Design the stub axle for a drone's main wheel. It stands out from a flat spring leg and also supports the outer side of the wheel's fairing.

From the leg's outer face outward: the leg is 4.76 mm thick with one 4.5 mm hole on the axle's line. The bought wheel has a plain 8 mm bore and is 30 mm wide; its middle belongs at 18.6 mm. The fairing's inner boss face lies at 34 mm, also with a 4.5 mm hole, and 8 mm of nylon stands between that face and the screw head's seat. The wheel must spin freely between leg and boss without rubbing on the leg.

The worst landing puts 200 N upward on the wheel. The ground is dusty, and wheels get changed on site with hand tools. Make 48 a year, two for each drone.

A wheel overhung from a thin leg needs a wide foot, so the axle starts with a 12 mm collar, 3.3 mm thick, clamped flat on the leg. The collar also keeps the wheel off the leg.

The journal is 7.95 mm for the 8 mm bore. The length is 34 mm, so the 30 mm wheel has 34 − 3.3 − 30 = 0.7 mm of end play before it meets the fairing.

At the collar the landing load bends the journal by 200 N x 15.3 mm = 3.1 N m. With the thread's 4 mm hole the section has 46 mm³, so it bears 66 MPa. 7075-T6 has ample strength for that at low weight.

The part is turned. A 3.3 mm bore goes right through and is tapped M4 for 11 mm from each end: one screw comes through the leg, the other through the fairing. A small chamfer helps the wheel on.

The model, in build123d:

```python
"""Main axle."""

from build123d import *

LEAD_IN = 0.3
AXLE_D, AXLE_COLLAR, AXLE_LONG, AXLE_THREAD = 7.95, (12, 3.3), 34, 11
Z = Vector(0, 0, 1)
STAND = (Align.CENTER, Align.CENTER, Align.MIN)
CUT = Mode.SUBTRACT


def aim(point, way, across=None):
    """A place at the point whose z runs along way."""
    return Plane(Vector(point), x_dir=across, z_dir=way).location


def boss(point, way, d, length, mode=Mode.ADD):
    with Locations(aim(point, way)):
        Cylinder(d / 2, length, align=STAND, mode=mode)


def hole(point, way, d, depth):
    boss(point, way, d, depth, CUT)


def outline(plane, points):
    with BuildSketch(plane) as shape:
        with BuildLine():
            Polyline(*points, close=True)
        make_face()
    return shape.sketch


def turned(points):
    """A solid of revolution about z, from (radius, z) corners."""
    with BuildPart() as solid:
        revolve(outline(Plane.XZ, points), Axis.Z)
    return solid.part


with BuildPart() as axle:
    add(turned([(1.65, 0), (AXLE_COLLAR[0] / 2, 0), (AXLE_COLLAR[0] / 2, AXLE_COLLAR[1]), (AXLE_D / 2, AXLE_COLLAR[1]), (AXLE_D / 2, AXLE_LONG - LEAD_IN), (AXLE_D / 2 - LEAD_IN, AXLE_LONG), (1.65, AXLE_LONG)]))
    hole((0, 0, 0), Z, 4, AXLE_THREAD)
    hole((0, 0, AXLE_LONG), -Z, 4, AXLE_THREAD)

result = axle.part
```
